The touch display of a driverless truck is mounted in its plastic nose cover, which is 3.6 mm thick ABS. People press on the screen and lean on it, and the truck shakes over floor joints. The four screws must not pull through the plastic or dent it. Please design what goes behind the cover.

All sizes are from the display's centre. The display's body passes through the cover and measures 112 x 166 mm. Its bezel rests on the outside, 150 x 206 mm. Four M4 threads, 7.5 mm deep, open toward the inside of the cover at ±52 mm across and ±94 mm along. The screws are M4 x 12, and the cover already has 4.5 mm holes for them. Nothing else is near on the inside. Indoor use, 400 trucks a year with one display each.

Four screw heads on bare ABS would creep in and loosen. A closed steel ring behind the cover spreads their force and clamps the plastic between itself and the bezel.

The window is 114 x 168 mm, so the display's body passes with 1 mm all round. The outside is 132 x 206 mm. That leaves 9 mm strips along the sides and 19 mm at the ends, where the screws sit, and the ring stays hidden behind the bezel.

At 2 mm thick the frame leaves the M4 x 12 screws 6.4 mm of thread, and they stop short of the bottom of the 7.5 mm holes. A thicker frame would take that from the thread.

It is laser-cut from S235 in one piece with its four 4.5 mm holes and needs no fold. Tumbling takes off the burr, which could otherwise cut into the ABS or a lead, and zinc plating is enough for a part that nobody sees.

The model, in FreeCAD:

```python
"""Display frame."""

import FreeCAD as App
import Part
from FreeCAD import Vector

SIDES = (-1, 1)  # either way from the display's centre
CLEAR = {3: 3.4, 4: 4.5, 5: 5.5, 6: 6.6, 8: 9, 10: 11, 16: 17}  # ISO 273, medium; M16 fine
DISPLAY = (150, 206, 9)
DISPLAY_BODY = (112, 166, 30)
DISPLAY_HOLES = [(k * 52, s * 94) for k in SIDES for s in SIDES]


def rod(d, start, end, points=((0, 0),)):
    """Round bosses between two heights over a plane."""
    return [Part.makeCylinder(d / 2, end - start, Vector(x, y, start)) for x, y in points]


def rounded_plate(length, width, radius, start, end):
    """Centred plate with rounded corners between two heights."""
    plate = Part.makeBox(length, width, end - start, Vector(-length / 2, -width / 2, start))
    middle = (start + end) / 2
    corners = [e for e in plate.Edges if abs(e.CenterOfMass.z - middle) < 1e-6]
    return plate.makeFillet(radius, corners)


frame = rounded_plate(DISPLAY_BODY[0] + 20, DISPLAY[1], 10, -2, 0)
opening = rounded_plate(DISPLAY_BODY[0] + 2, DISPLAY_BODY[1] + 2, 7, -2, 0)
frame = frame.cut(opening)
for hole in rod(CLEAR[4], -2, 0, DISPLAY_HOLES):
    frame = frame.cut(hole)

result = frame
Part.show(result)
```
